- Links a towed mower's drawbar hinge to the ball coupler.
- Datum: the hinge's upright axis.
- Hinge plates: two, 5 mm thick and 52 mm apart, welded on above and below, the upper one over a 2 mm packing, reaching 90 mm ahead of the axis.
- The other half of the drawbar sweeps a 39 mm radius about the axis.
- Coupler: bought, slides over a 50 mm square tube. Two M10 cross bolts sit 25 and 85 mm behind the tube's front end; the ball's centre is 112 mm ahead of that end.
- The ball's centre must lie 550 to 650 mm ahead of the hinge.
- Load: 3,000 N pull along the part.
- Road dirt and rain.
- 800 a year.

The coupler settles the outside: 50 mm square. With a 3 mm wall in S355, the pull of 3,000 N gives only about 6 MPa at the bolt holes, so the wall is there for the welds rather than for the pull.

The rear end starts 45 mm ahead of the hinge, 6 mm clear of the sweeping corners. That leaves 45 mm of tube under the hinge plates for the welds. A length of 443 mm then puts the ball 600 mm from the hinge, in the middle of the allowed range.

The tube is sawn square and has two 11 mm holes drilled across it in a jig, so that they line up with the coupler's. There is nothing to bend. It is powder coated after the plates are welded on.

The part in CadQuery (millimetres):

```python
"""Front tube. The origin is the middle of its rear end, 45 mm ahead of the hinge's axis; -y points ahead, z up."""

import cadquery as cq

CLEAR = {6: 6.6, 8: 9, 10: 11, 12: 13.5, 20: 20.5, 24: 24.5}  # clearance holes by bolt size
TUBE = 50
TUBE_WALL = 3
TUBE_R = 6
FRONT_TUBE_L = 443
COUPLER_BOLTS = (25, 85)


def rounded_bar(size, radius):
    return cq.Workplane("XZ").rect(size, size).extrude(FRONT_TUBE_L).edges("|Y").fillet(radius)


tube = rounded_bar(TUBE, TUBE_R).cut(rounded_bar(TUBE - 2 * TUBE_WALL, TUBE_R - TUBE_WALL))

holes = (
    cq.Workplane("YZ")
    .pushPoints([(y - FRONT_TUBE_L, 0) for y in COUPLER_BOLTS])
    .circle(CLEAR[10] / 2)
    .extrude(TUBE, both=True)
)

result = tube.cut(holes)
```
